- Holds the left leg of a split soldering electrode, feeds it with current and backs it up against the press.
- Datum: x from the electrode's centreline, left negative; y rearward from its mid-thickness; z up from its tip.
- Electrode: 1.2 thick, 11 to each side, top edge at z 30, top corners rounded 2. An M3 screw goes through the left leg at x -6, z 24.
- An insulator stands behind, with its face at y 10. M3 screws come through it at x -6 and -15, z 33. A ledge on it, at z 38, takes the upward force.
- The right leg's clamp starts at x 0.8 and must never touch this one.
- A cable lug with an M4 eye, 9 wide, comes from the left.
- Pulses of about 515 A for up to 20 ms. Press: 22 N, half of the tool's 44 N.
- Room: to x -25 for the clamp itself; the lug, its screw and its cable may stand out to x -28.
- The electrode wears and is changed often. 60 a year.

Current comes first, so the piece is copper, left bare for good contact. It is milled from block because the electrode's seat must be flat.

The block spans x -21 to -0.8 and z 18 to 38, and is 10.4 mm deep. At its weakest section, across two screw holes, 9.4 x 13.35 = 125 mm² carries 515 A at about 4.1 A/mm². That leaves the heat to the electrode's neck. Stopping at x -0.8 keeps 1.6 mm of air to the other clamp.

A 1 mm deep recess in the front takes the electrode. Its upper edge, at z 30, is a shoulder on which the leg's top bears, so the press does not rely on the screw's friction. A new electrode pushed up to it is at the right height. The block's own top bears on the insulator's ledge in the same way.

All three threads for the M3 screws run right through. The electrode's own, at z 24, is undone at every change, and cut straight into soft copper it would wear until the screw no longer clamps. So this hole has the larger thread, 3.65 across, for a stainless wire thread insert, M3 x 6 long, set from the front just below the seat. The insert's tang is broken off and taken out before the clamp is screwed to the insulator, which shuts the hole behind. The M4 thread for the lug is in the outer side, 8 mm deep.

The model, in build123d:

```python
"""Electrode clamp left. Here z counts from 865 below the electrode's tip."""

from build123d import *

def pair(half, middle=0):
    return (middle - half, middle + half)


def oblong(firsts, seconds, radius=0):
    (a, b), (c, d) = sorted(firsts), sorted(seconds)
    return [(a, c, radius), (b, c, radius), (b, d, radius), (a, d, radius)]


def span(ends):
    return max(ends) - min(ends)


PITCH = {3: 0.5, 4: 0.7, 5: 0.8, 6: 1, 8: 1.25, 12: 1.75, 16: 2}
TAP_DRILL = {3: 2.5, 4: 3.3, 5: 4.2, 6: 5, 8: 6.8, 12: 10.2, 16: 14}
TIP_Z = 865
SLIDE_BACK = (10, 16)
CLAMP_X, CLAMP_Z = (0.8, 21), (883, 903)
CLAMP_SCREWS = [(6, 898), (15, 898)]
LEAD_BOLT = (5, 889)
ELECTRODE_T = 1.2
ELECTRODE_HALF = 11
ELECTRODE_HIGH = 30
ELECTRODE_SCREW = (6, 889)
ELECTRODE_INSERT = 3.65  # outside diameter of the thread that takes an M3 wire insert, pitch 0.5
WAYS = {"+x": (1, 0, 0), "-x": (-1, 0, 0), "+y": (0, 1, 0), "-y": (0, -1, 0), "+z": (0, 0, 1), "-z": (0, 0, -1)}
DOWN = (Align.CENTER, Align.CENTER, Align.MAX)
CUT = Mode.SUBTRACT


def point(axis, level, spot):
    """The point at that level along the axis; spot holds the other two coordinates, in x, y, z order."""
    k = "xyz".index(axis)
    return Vector(*spot[:k], level, *spot[k:2])


def on(face, level, spots=((0, 0),)):
    """Places on a face that looks along "+x", "-z" and so on; each has its z pointing out of the face."""
    across = (0, 1, 0) if face[1] == "x" else (1, 0, 0)
    return [Location(Plane(point(face[1], level, spot), across, WAYS[face])) for spot in spots]


def block(xs, ys, zs, mode=Mode.ADD):
    with Locations((min(xs), min(ys), min(zs))):
        Box(span(xs), span(ys), span(zs), align=Align.MIN, mode=mode)


def holes(places, d, depth):
    with Locations(*places):
        Cylinder(d / 2, depth, align=DOWN, mode=CUT)


def drilled(places, d, depth):
    """Blind holes that end in the drill's point."""
    holes(places, d, depth)
    with Locations(*[place * Pos(0, 0, -depth) for place in places]):
        Cone(0, d / 2, 0.3 * d, align=DOWN, mode=CUT)


def tapped(places, m, depth):
    """Blind threads, drilled three pitches deeper."""
    holes(places, m, depth)
    drilled(places, TAP_DRILL[m], depth + 3 * PITCH[m])


def outline_face(corners, radii):
    face = Face(Wire.make_polygon(corners))
    for corner, radius in zip(corners, radii):
        if radius:
            face = face.fillet_2d(radius, [face.vertices().sort_by_distance(corner)[0]])
    return face


def slab(axis, levels, outline, mode=Mode.ADD):
    """An outline extruded along the axis between two levels; a corner's third number is its radius."""
    face = outline_face([point(axis, min(levels), p) for p in outline], [p[2] if len(p) > 2 else 0 for p in outline])
    extrude(face, span(levels), dir=WAYS["+" + axis], mode=mode)


def make_electrode_clamp_right():
    with BuildPart() as part:
        face, back = ELECTRODE_T / 2, SLIDE_BACK[0]
        block(CLAMP_X, (face - 1, back), CLAMP_Z)
        slab("y", (face - 1, face), oblong(pair(ELECTRODE_HALF + 0.05), (TIP_Z, TIP_Z + ELECTRODE_HIGH), 1.7), CUT)  # the electrode's top bears on this shoulder
        holes(on("+y", back, CLAMP_SCREWS), 3, back - face + 1)
        holes(on("+y", back, [ELECTRODE_SCREW]), ELECTRODE_INSERT, back - face + 1)  # stainless insert M3 x 6, set from the front just below the seat
        tapped(on("+x", CLAMP_X[1], [LEAD_BOLT]), 4, 8)
    return part.part


piece = make_electrode_clamp_right()

with BuildPart() as part:
    add(piece)
    mirror(about=Plane.YZ, mode=Mode.REPLACE)

result = part.part
```
